The magnets on our rotor are held by a wound and cured glass bandage, and its edges could fray or lift at speed. This ring traps one edge; each rotor has two, so 6,000 a year.

It goes over the rim of an aluminium end plate. The rim is 94 inside and 100.6 outside, and the tape on it is 0.7 thick, which makes 102.0. Measured inward from the rim's end face, the tape begins at 2 and stays cylindrical to 9, where it climbs towards the magnets. The whole rotor later passes through a 106 bore with at least 0.5 a side to spare. It turns at 3,000 rpm and reaches about 100 °C. Nothing else fastens the ring, and it must not work loose when hot.

With nothing else to hold it, the ring is shrunk on. Its bore is 101.91 mm, 0.09 under the tape, with a tolerance of 0.055 that only goes smaller. It is 6061-T6, as the end plate is aluminium too: both grow alike, so the grip stays when hot. This counts on 102.0 over the tape, and winding alone does not hold that: tape 0.045 thinner leaves no grip at all. So the tape must be wound a little thick under the ring and, once cured, ground there to 102.0, with a tolerance of 0.03 that only goes larger. Stretching by up to 0.145 + 0.03 = 0.175 in 102 mm puts at most 0.175 / 102 × 69,000 = 118 MPa into the ring, well within this alloy.

The outside is 104.8 mm, which makes a wall of 1.4 mm. The stretch brings it to 104.98 at most, so at least 0.51 a side is left in the 106 bore. That has no room for a ring turned oversize, so the outside must have a tolerance too, of 0.1 that only goes smaller. A lip 1.5 thick, down to 94 mm, stops against the rim's end face and sets the depth. The ring is 10 long, so it reaches 8.5 along the rim and ends just before the tape climbs. A taper at the mouth starts it over the tape without catching an edge. It is turned from tube in one chucking and parted off.

CAD program (build123d, mm):

```python
"""Bandage ring. z = 0 is the lip's outer face; z points inward along the rim, whose end face lies at z = 1.5."""

from build123d import *

RIM_R = 50.3
RIM_IN = 47
TAPE = 0.7
RING_R, RING_L, RING_LIP = 52.4, 10, 1.5
RING_GRIP = 0.09
RING_BORE_R = RIM_R + TAPE - RING_GRIP / 2
RING_IN = [(RING_BORE_R + 0.3, RING_L), (RING_BORE_R, RING_L - 0.8), (RING_BORE_R, RING_LIP), (RIM_IN, RING_LIP), (RIM_IN, 0)]


def outline(corners, plane=Plane.XY):
    """A face through corners; a third number rounds that corner."""
    with BuildSketch(plane) as face:
        with BuildLine():
            FilletPolyline(*[c[:2] for c in corners], radius=[c[2] if len(c) > 2 else 0 for c in corners], close=True)
        make_face()
    return face.sketch


def section(corners):
    return outline(corners, Plane.XZ)


with BuildPart() as band:
    revolve(section([(RING_R, 0), (RING_R, RING_L), *RING_IN]), Axis.Z)

result = band.part
```
